- Inner end of a drone's folding arm. Datum: the arm tube's axis at the hinge; x outward, y toward the latch, z along the hinge pin.
- Tube: 50 mm outside, starting at x 20.
- Fork on the frame: cheeks with inner faces at z ±28 and a 12 mm pin at x 0, y −16. Round the pin the cheeks reach 16 mm; their flat fronts at x 16 stop the open arm, their flanks at y −32 the folded one, after 120°.
- Two flanged bushes for the pin: 16 mm outside, 15 long, flange 1.5.
- Latch lever: 24 mm wide, on an M5 screw near x 76, y 59.
- Three leads, up to 5.5 mm, pass from the frame into the tube at y 10, z 0 and ±6.
- Load: 390 N, 14° off z, at x 692; it leans toward the fold on the rear arms and toward the latch on the front ones.
- Motor's torque on the arm at that load: 20 N m about the load's line, toward the fold on all four arms.
- Spray and dust; 4,000 a year.

At the hinge the load is 390 N × 0.692 m = 270 N m, and it must cross from a round tube to a pin and two flat stops. As the load leans, 390 N × sin 14° × 0.692 m = 65 N m of it turns the arm about the pin. The motor's torque turns it toward the fold with 20 N m × cos 14° = 19 N m. On the rear arms the load does so too, and the latch holds both, 84 N m: 75 mm from the pin, its ears take 1.1 kN, which is about 35 MPa at their roots. One closed housing does this. It is 78 mm high where it meets the cheeks and tapers at 45° into a collar round the tube.

Milled from solid it would be mostly chips; 4,000 a year pay for a die. The A380 casting has three bays in each broad face, between four ribs, so the metal stays thin: at their tops the ribs are 3 mm thick, and the one at y −32 is 2 mm. Slides form the tube's seat and the gap between the latch's ears.

Only bolt holes and fits are machined: the tube's bore, the 16 mm bush holes, the knuckle's faces at z ±26.4 and the ears' gap of 25 mm. The tube sits 92 mm deep with 0.1 mm of glue round it, and an M5 bolt crosses it at x 74.

The knuckle stays narrow, so the leads pass beside it through an opening of 19 × 24 mm.

CAD program (build123d, mm):

```python
"""Arm socket."""

import functools
from collections import namedtuple
from math import cos, radians, sin, tan
from build123d import *

DRAFT = 1.5  # on castings and mouldings
SPLIT = 0.3  # half_barrel's foot where none is given; every call here gives its own
STOCK, LEAD_IN = 0.5, 0.5  # on cast faces that are machined; the chamfer at the mouth of a fit
FOLD = 120
TUBE_D = 50
TUBE_START = 20
PIN_Y = -16
BUSH_D = 16
HOUSING_Y, RIB_TOP, RIB_T, RIB_COUNT = (-32, 28), 39, 3, 4  # fork and socket share their sides and their ribs
RIB_PITCH = (HOUSING_Y[1] - HOUSING_Y[0] - RIB_T) / (RIB_COUNT - 1)
BAYS = [(HOUSING_Y[0] + RIB_T + n * RIB_PITCH, HOUSING_Y[0] + (n + 1) * RIB_PITCH) for n in range(RIB_COUNT - 1)]
CHEEK_R = PIN_Y - HOUSING_Y[0]
CHEEK_IN = 28
FORK_DRAFT = 1
KNUCKLE_Z, KNUCKLE_BOSS = 26.4, 22
GLUE_GAP, SEAT_DRAFT = 0.1, 0.7  # round the tube in its socket; of that seat before it is bored
SOCKET_OUT, BAY_ENDS, BAY_FLOOR = 29, (73, 64, 73), 9  # the middle bay stops at the cross bolt
KNUCKLE_CORES = [[(8, -28), (23, -28), (16.5, -17.5), (13, -17.5)], [(5.5, -4), (14.5, -4), (14.5, -11), (11, -11)]]  # behind the bushes
NOSE_X, NOSE_ANGLE = 81, 45  # the housing tapers into the collar here
BARREL_D, COLLAR_D, COLLAR_END, BARREL_END = 57, 61, 92, 112
CROSS_BOLT_X, CROSS_BOLT_SEAT, CROSS_BOLT_WELL = 74, 31, 14
LATCH_PIVOT = (76, 59)
EAR_Z = 12.5
EAR_T = 6
EAR_R = 9
EAR_ROOT = (52, 74)
LATCH_SET = 1
LATCH_SCREW = (LATCH_PIVOT[0], LATCH_PIVOT[1] - LATCH_SET)  # the lever turns on an eccentric sleeve round this screw; the sleeve's middle is the pivot, and turning it adjusts the lever
TAP_DRILL = {3: 2.5, 4: 3.3, 5: 4.2, 6: 5, 8: 6.8}
THREAD_PITCH = {3: 0.5, 4: 0.7, 5: 0.8, 6: 1, 8: 1.25}
SIDES = (-1, 1)


def outline(corners, r=0):
    """A face through corners (x, y) or (x, y, radius)."""
    corners = [(*c, r)[:3] for c in corners]
    if sum(a[0] * b[1] - a[1] * b[0] for a, b in zip(corners, corners[1:] + corners[:1])) < 0:
        corners.reverse()
    with BuildSketch(mode=Mode.PRIVATE) as face:
        Polygon(*(c[:2] for c in corners), align=None)
        for x, y, radius in corners:
            if radius:
                fillet(face.vertices().sort_by_distance((x, y, 0))[0], radius)
    return face.sketch


def plate(x0, x1, y0, y1, r=0):
    return outline([(x0, y0), (x1, y0), (x1, y1), (x0, y1)], r)


def centred(length, width, r=0, at=(0, 0)):
    return plate(at[0] - length / 2, at[0] + length / 2, at[1] - width / 2, at[1] + width / 2, r)


def discs(d, centres=((0, 0),)):
    with BuildSketch(mode=Mode.PRIVATE) as face:
        with Locations(*centres):
            Circle(d / 2)
    return face.sketch


def lean(height, draft=DRAFT):
    return height * tan(radians(draft))


def pad(sketch, z0, z1, draft=0, mode=Mode.ADD, on=Plane.XY):
    """Extrudes from z0 to z1, narrowing by the draft on the way."""
    start = Plane(on.offset(z0).origin, z_dir=on.z_dir * (z1 - z0))
    solids = [Solid.extrude(face, on.z_dir * (z1 - z0)) for face in (on.offset(z0) * sketch).faces()]
    if draft:
        solids = [solid.draft([f for f in solid.faces() if abs(f.normal_at().dot(on.z_dir)) < 0.5], start, draft) for solid in solids]
    return Compound(solids) if mode == Mode.PRIVATE else add(solids, mode=mode)


def pocket(sketch, z0, z1, draft=0, on=Plane.XY):
    return pad(sketch, z0, z1, draft, Mode.SUBTRACT, on)


def turned(profile, mode=Mode.ADD, on=Plane.XY):
    """Revolves corners (radius, z) about the z axis."""
    return revolve((on * (Plane.XZ * outline(profile))).faces(), Axis(on.origin, on.z_dir), mode=mode)


Bore = namedtuple("Bore", "at along d depth kind sunk", defaults=("drill", 0))


def bores(centres, z, d, depth, kind="drill", sunk=0):
    """Holes from height z: downward, or upward if the depth is negative."""
    return [Bore((x, y, z), (0, 0, -1 if depth > 0 else 1), d, abs(depth), kind, sunk) for x, y in centres]


def drill(holes):
    tools = []
    for hole in holes:
        entry = Plane(Vector(hole.at) - Vector(hole.along), z_dir=hole.along)
        tools.append(Solid.make_cylinder(hole.d / 2, hole.depth + 1, entry))
        if hole.kind == "blind tap":
            tools.append(Solid.make_cylinder(TAP_DRILL[hole.d] / 2, hole.depth + 1 + 3 * THREAD_PITCH[hole.d], entry))
        if hole.sunk:
            tools[-1] += Solid.make_cone(hole.d / 2 + hole.sunk + 0.2, hole.d / 2 - 0.2, hole.sunk + 0.4, entry.offset(0.8))
    add(tools, mode=Mode.SUBTRACT)


def half_barrel(d, x0, x1, mode=Mode.ADD, foot=SPLIT):
    """The upper half of a round along x, with draft on its ends."""
    with BuildPart(mode=Mode.PRIVATE) as barrel:
        pad(discs(d), x0 - 1, x1 + 1, on=Plane.YZ)
        pad(plate(x0, x1, -d, d), foot, d, DRAFT, Mode.INTERSECT)
    return add(barrel.part, mode=mode)


LEAD_WAY = (19, 24, 6, (11.5, 0))  # into the tube
SHOULDER = CHEEK_R - lean(CHEEK_IN - 1)  # meets the cheeks at both ends of the fold
EAR_GAP_FOOT, EAR_STOCK = SOCKET_OUT + 3, 0.3  # the ears' inner faces are milled down to here


def socket_core(reach=1):
    """The slide that forms the tube's seat, and the way for the leads in its floor."""
    mouth = TUBE_D / 2 + GLUE_GAP - 0.3
    with BuildPart(mode=Mode.PRIVATE) as core:
        pad(discs(2 * (mouth + lean(reach, SEAT_DRAFT))), BARREL_END + reach, TUBE_START, SEAT_DRAFT, on=Plane.YZ)
        pad(centred(*LEAD_WAY), TUBE_START, SHOULDER - 0.5, 2, on=Plane.YZ)
    return core.part


def ear_core(reach=1):
    """The slide that parts the latch's ears."""
    tip = LATCH_PIVOT[1] + EAR_R + reach
    gap = EAR_Z - EAR_STOCK + lean(reach, FORK_DRAFT)
    return pad(plate(EAR_ROOT[0] - 4, LATCH_PIVOT[0] + EAR_R + 3, -gap, gap), -tip, -SOCKET_OUT + 2, FORK_DRAFT, Mode.PRIVATE, Plane.XZ)


@functools.cache
def socket_casting():
    """A closed, ribbed housing that tapers into a collar round the tube. Its knuckle lies flush with its side."""
    stop, side, web, collar = radians(FOLD - 90 + DRAFT), HOUSING_Y[0], KNUCKLE_Z - STOCK, COLLAR_D / 2
    corner = (SHOULDER + CHEEK_R * sin(stop)) / cos(stop)
    flank = lambda y: corner - (y - side) * tan(stop)
    plan = [(SHOULDER, SOCKET_OUT, 2), (SHOULDER, PIN_Y + SHOULDER * tan(stop / 2)), (corner, side), (NOSE_X + 3, side), (NOSE_X + 3, SOCKET_OUT)]
    with BuildPart() as hollows:
        for (y0, y1), end in zip(BAYS, BAY_ENDS):
            back = lambda y: max(TUBE_START, flank(y) + RIB_T + 1.5)
            pad(outline([(back(y0), y0), (end, y0), (end, y1), (back(y1), y1)], 2.5), RIB_TOP, BAY_FLOOR, 1)
        for corners in KNUCKLE_CORES:
            pad(outline(corners, 1.5), KNUCKLE_Z + 1, RIB_T - 1, 1)
        half_barrel(BARREL_D, TUBE_START - 4, BARREL_END, Mode.SUBTRACT, 0)
    with BuildPart() as housing:
        pad(outline(plan), 0, RIB_TOP, DRAFT)
        with BuildSketch() as knuckle:
            with Locations((CHEEK_R, PIN_Y)):
                SlotCenterToCenter(2 * CHEEK_R, 2 * CHEEK_R)
        pad(knuckle.sketch, 0, web, DRAFT)
        turned([(0, -2 * CHEEK_R), (2 * collar, -2 * CHEEK_R), (2 * collar, NOSE_X - collar / tan(radians(NOSE_ANGLE))), (collar - 2, NOSE_X + 2 / tan(radians(NOSE_ANGLE))), (0, NOSE_X + 2 / tan(radians(NOSE_ANGLE)))], Mode.INTERSECT, Plane.YZ)
    with BuildPart() as ear:
        pad(outline([(EAR_ROOT[0], SOCKET_OUT - 3), (EAR_ROOT[1], SOCKET_OUT - 3), (LATCH_PIVOT[0] + EAR_R + 3, LATCH_PIVOT[1] + EAR_R, EAR_R), (LATCH_PIVOT[0] - EAR_R + 1, LATCH_PIVOT[1] + EAR_R, EAR_R)]), 0, EAR_Z + EAR_T, DRAFT)
        add(ear_core(), mode=Mode.SUBTRACT)
    with BuildPart() as socket:
        add([housing.part, ear.part])
        pad(discs(KNUCKLE_BOSS, [(0, PIN_Y)]), web, KNUCKLE_Z + STOCK, DRAFT)
        half_barrel(COLLAR_D, min(BAY_ENDS) + 4, COLLAR_END, foot=0)
        half_barrel(BARREL_D, COLLAR_END - 3, BARREL_END, foot=0)
        add(hollows.part, mode=Mode.SUBTRACT)
        pocket(discs(CROSS_BOLT_WELL, [(CROSS_BOLT_X, 0)]), CROSS_BOLT_SEAT, RIB_TOP, -DRAFT)
        pocket(discs(BUSH_D - 0.6, [(0, PIN_Y)]), KNUCKLE_Z + STOCK, 0, 1)
        mirror(about=Plane.XY)
        add(socket_core(), mode=Mode.SUBTRACT)
    return socket.part


SOCKET_HOLES = [*(hole for k in SIDES for hole in bores([(CROSS_BOLT_X, 0)], k * CROSS_BOLT_SEAT, 5.5, k * 10)), *bores([LATCH_SCREW], EAR_Z + EAR_T, 5.5, 2 * (EAR_Z + EAR_T) + 1)]

with BuildPart() as socket:
    add(socket_casting())
    for k in SIDES:
        pocket(discs(KNUCKLE_BOSS + 1, [(0, PIN_Y)]), k * (KNUCKLE_Z + 1), k * KNUCKLE_Z)
        drill(bores([(0, PIN_Y)], k * KNUCKLE_Z, BUSH_D, k * (KNUCKLE_Z + 1), sunk=LEAD_IN))
    drill(SOCKET_HOLES)
    pocket(plate(EAR_ROOT[0] - 1, 2 * LATCH_PIVOT[0], EAR_GAP_FOOT, 2 * LATCH_PIVOT[1]), -EAR_Z, EAR_Z)
    drill([Bore((BARREL_END, 0, 0), (-1, 0, 0), TUBE_D + 2 * GLUE_GAP, BARREL_END - TUBE_START, sunk=LEAD_IN)])

result = socket.part
```
